Three M4 × 25 button-head screws hold an upright rod to the back of a ward cart, and this outer piece ties them together and takes their heads. They lie on one vertical line, at 0, 30 and 79 mm above the lowest. The lower two pass through the cart's 12 mm rear wall, which ends 43 mm up. The top one passes through a loose block 46 mm wide and 20 mm high, whose back is flush with the wall. Beyond the wall and block the screws enter the rod, which has 4 mm of threaded wall and an 8 mm bore. A sensor on the rod adds about 5 N at 100 mm from it. The cart stays indoors, and ten are built a year.

The top screw has no wall behind it, only a loose block, so this piece has to bridge from the wall up to the block and keep it in line. It is a flat T, 5 mm thick and 97 mm tall. The stem is 20 mm wide, and the head widens to 42 mm to bear across most of the block.

The thickness suits the screws: 5 mm here and 12 mm of wall leave 8 mm, enough to fill the rod's 4 mm thread and end halfway across its bore. The holes are 4.5 mm, and all corners have 2 mm radii.

With only 0.5 N m from the sensor, PETG is strong enough. It is printed lying flat, so the layers run along the stem, and bending it away from the wall doesn't pull them apart.

CAD program (FreeCAD, mm):

```python
"""Rod post. Drawn flat; y is the height above the lowest screw."""

import FreeCAD as App
import Part
from FreeCAD import Vector

M4_CLEAR = 4.5
BLOCK_H = 20
BLOCK_Z = 379
POST_T, POST_W, POST_HEAD_W, POST_HEAD_DROP = 5, 20, 42, 17
ROD_SCREW_Z = (300, 330, BLOCK_Z)

head = BLOCK_Z - ROD_SCREW_Z[0]
post = Part.makeBox(POST_W, head + POST_W / 2, POST_T, Vector(-POST_W / 2, -POST_W / 2, 0))
post = post.fuse(
    Part.makeBox(
        POST_HEAD_W,
        POST_HEAD_DROP + BLOCK_H / 2 - 2,
        POST_T,
        Vector(-POST_HEAD_W / 2, head - POST_HEAD_DROP, 0),
    )
).removeSplitter()
upright = [e for e in post.Edges if e.BoundBox.ZLength > POST_T / 2]
post = post.makeFillet(2, upright)
for z in ROD_SCREW_Z:
    post = post.cut(Part.makeCylinder(M4_CLEAR / 2, POST_T, Vector(0, z - ROD_SCREW_Z[0], 0)))

result = post
Part.show(result)
```
